Design the wheel centre for a classroom car, 24,000 a year. Pupils push it on and pull it off by hand, and it has to stay on while driving.

Datum: the wheel's middle plane and axis, outward positive.

- Shaft: acetal, 5.4 mm across, 3.7 mm over two flats. The flats run from -17.7 to the end at -10.1, and the shaft narrows by 0.6° a side toward its end. It can slide 0.3 mm inward before it pinches a gear.
- Gearbox: a fixed boss about 8.4 mm across ends at -17.8 and takes inward push. Bolt heads reach -15.2, between radii 19 and 26.
- Tyre: hollow rubber, 26 mm wide, 66 mm outside. Its two beads are 2.6 mm wide, flush with the tyre's sides, and 50.9 mm inside before stretching. They need about 2 % of stretch and must be kept apart.

Loads are 6.2 N of weight and 0.08 N m of torque. Indoor use.

Hand fitting decides the hub. A tight socket on the flats would need a tool, so the socket has 0.05 mm of play and four small ribs do the gripping, closing on the flats by 0.07 mm. Each rib rises from the socket's wall over a 0.4 mm lead-in. Once the ribs have given a little, the flats carry the torque.

ABS gives a stiff moulding with enough spring in those ribs. The 8.4 mm hub reaches to -17.6, which leaves 0.2 mm to the gearbox boss, so an inward push lands there. The barrel stops at -13 and clears the bolt heads by 2.2 mm.

The bead seats are 52 mm across, which stretches the beads by 2 %. A band between them, 54 mm at its crown, keeps them apart and falls away slightly to both sides, so the mould can part on it.

Five spokes join a dished centre to the barrel. They are cored from behind to a 1.8 mm skin, because solid 7 mm spokes would sink. Their faces lie 2 mm inside the rim's edge, which protects them.

The model, in CadQuery:

```python
"""Rim."""

import math
import cadquery as cq

WHEEL_X = 69
MOTOR_X = 40.4
TYRE_W = 26
TYRE_WALL = 2.6
RIM_R, RIM_BAND_R, RIM_INNER_R, RIM_DRAFT = 26, 27, 24.2, 0.2
SPOKES, SPOKE_TIP_W, SPOKE_ROOT_R, SPOKE_FILLET = 5, 6.6, 9.8, 5
SPOKE_BACK, SPOKE_FACE, SPOKE_SKIN = 4, 11, 1.8
DISH_R, DISH_FLOOR, EDGE_BLEND = 8.2, 7, 0.5
LEDGE_R, LEDGE_Z, LIP_BLEND = 23.1, 6.5, 1
HUB_R, HUB_END, HUB_CORE = 4.2, -17.6, 3.4
HUB_PLAY, RIB_GRIP, RIB_R, RIB_LEAD = 0.05, 0.07, 0.3, 1  # only four ribs on the flats grip, so that a hand fits and pulls the wheel
SHAFT_D = 5.4
SHAFT_FLATS = 3.7
SHAFT_L = 37
FLAT_L = 7.6
SHAFT_DRAFT = 0.6


def polar(r, degrees):
    return r * math.cos(math.radians(degrees)), r * math.sin(math.radians(degrees))


def shaft_r(z):
    """The output shaft's radius, z from its middle toward its gear."""
    return SHAFT_D / 2 + (z + SHAFT_L / 2 - FLAT_L) * math.tan(math.radians(SHAFT_DRAFT))


def cone(r_bottom, r_top, z_bottom, z_top):
    return cq.Workplane(obj=cq.Solid.makeCone(r_bottom, r_top, z_top - z_bottom, cq.Vector(0, 0, z_bottom)))


side, band = TYRE_W / 2, TYRE_W / 2 - TYRE_WALL - 0.05
tip = RIM_INNER_R + 1
socket = MOTOR_X + SHAFT_L / 2 - WHEEL_X
socket_pin = cone((SHAFT_D + HUB_PLAY) / 2, shaft_r(-SHAFT_L / 2) + HUB_PLAY / 2, HUB_END, socket).intersect(
    cq.Workplane("XY").box(2 * SHAFT_D, SHAFT_FLATS + HUB_PLAY, 2 * TYRE_W)
)

# Five spokes, cored from behind
corners = []
for k in range(SPOKES):
    turn, half = 360 * k / SPOKES, math.degrees(SPOKE_TIP_W / 2 / tip)
    corners += [polar(tip, turn - half), polar(tip, turn + half), polar(SPOKE_ROOT_R, turn + 180 / SPOKES)]
star = (
    cq.Sketch()
    .polygon([*corners, corners[0]])
    .vertices(cq.selectors.BoxSelector((-SPOKE_ROOT_R - 1, -SPOKE_ROOT_R - 1, -1), (SPOKE_ROOT_R + 1, SPOKE_ROOT_R + 1, 1)))
    .fillet(SPOKE_FILLET)
)
rim = (
    cq.Workplane("XY", origin=(0, 0, SPOKE_BACK))
    .placeSketch(star)
    .extrude(SPOKE_FACE - SPOKE_BACK, taper=1)
    .cut(cone(DISH_R - 0.7, DISH_R, DISH_FLOOR, SPOKE_FACE))
    .faces(">Z")
    .edges()
    .fillet(EDGE_BLEND)
)
pocket = (
    cq.Workplane("XY", origin=(0, 0, SPOKE_BACK))
    .polyline([(10.6, -3.8), (22.8, -2.1), (22.8, 2.1), (10.6, 3.8)])
    .close()
    .extrude(SPOKE_FACE - SPOKE_SKIN - SPOKE_BACK, taper=1)
)
for k in range(SPOKES):
    rim = rim.cut(pocket.rotate((0, 0, 0), (0, 0, 1), 360 * k / SPOKES))
rim = rim.cut(cone(DISH_R + 1.3, DISH_R + 1.2, SPOKE_BACK, DISH_FLOOR - SPOKE_SKIN))

# Barrel with the band that parts the tyre's beads, a ledge behind its rolled lip, and the hub
outline = [
    (RIM_INNER_R + RIM_DRAFT, -side), (RIM_R - 0.4, -side), (RIM_R, -side + 0.4), (RIM_R, -band), (RIM_BAND_R - RIM_DRAFT, -band), (RIM_BAND_R, 0),
    (RIM_BAND_R - RIM_DRAFT, band), (RIM_R, band), (RIM_R, side - 0.4), (RIM_R - 0.4, side), (RIM_INNER_R + RIM_DRAFT, side),
    (RIM_INNER_R - RIM_DRAFT / 2, LEDGE_Z), (LEDGE_R + RIM_DRAFT, LEDGE_Z), (LEDGE_R, SPOKE_BACK), (RIM_INNER_R - RIM_DRAFT, SPOKE_BACK),
]
section = (
    cq.Sketch()
    .polygon([*outline, outline[0]])
    .vertices(cq.selectors.NearestToPointSelector((RIM_INNER_R + RIM_DRAFT, side, 0)))
    .fillet(LIP_BLEND)
)
barrel = cq.Workplane("XZ").placeSketch(section).revolve(360, (0, 0, 0), (0, 1, 0))
hub = (
    cq.Workplane("XZ")
    .polyline([(0, HUB_END), (HUB_R, HUB_END), (HUB_R + RIM_DRAFT + 0.05, DISH_FLOOR - 1), (0, DISH_FLOOR - 1)])
    .close()
    .revolve(360, (0, 0, 0), (0, 1, 0))
)
rim = rim.union(barrel).union(hub)

# Socket for the two flats of the shaft, with its lead-in
rim = rim.cut(socket_pin)
rim = rim.newObject(rim.faces("<Z").val().innerWires()).edges().chamfer(0.3)
rib_z = HUB_END + 0.5 + RIB_LEAD
rib = (
    cq.Workplane("XZ")
    .polyline([(0, rib_z - RIB_LEAD), (RIB_R / 2, rib_z - RIB_LEAD), (RIB_R, rib_z), (RIB_R, rib_z + socket - HUB_END), (0, rib_z + socket - HUB_END)])
    .close()
    .revolve(360, (0, 0, 0), (0, 1, 0))
    .val()
)
ribs = (
    cq.Workplane("XY")
    .rarray(SHAFT_D / 3, SHAFT_FLATS - RIB_GRIP + 2 * RIB_R, 2, 2)
    .eachpoint(lambda loc: rib.moved(loc))
)
rim = rim.union(ribs)
# the socket's pin runs on and cores the hub, narrowing to its tip
rim = rim.cut(cone(HUB_CORE / 2, HUB_CORE / 2 - 0.25, socket, DISH_FLOOR - SPOKE_SKIN))

result = rim
```
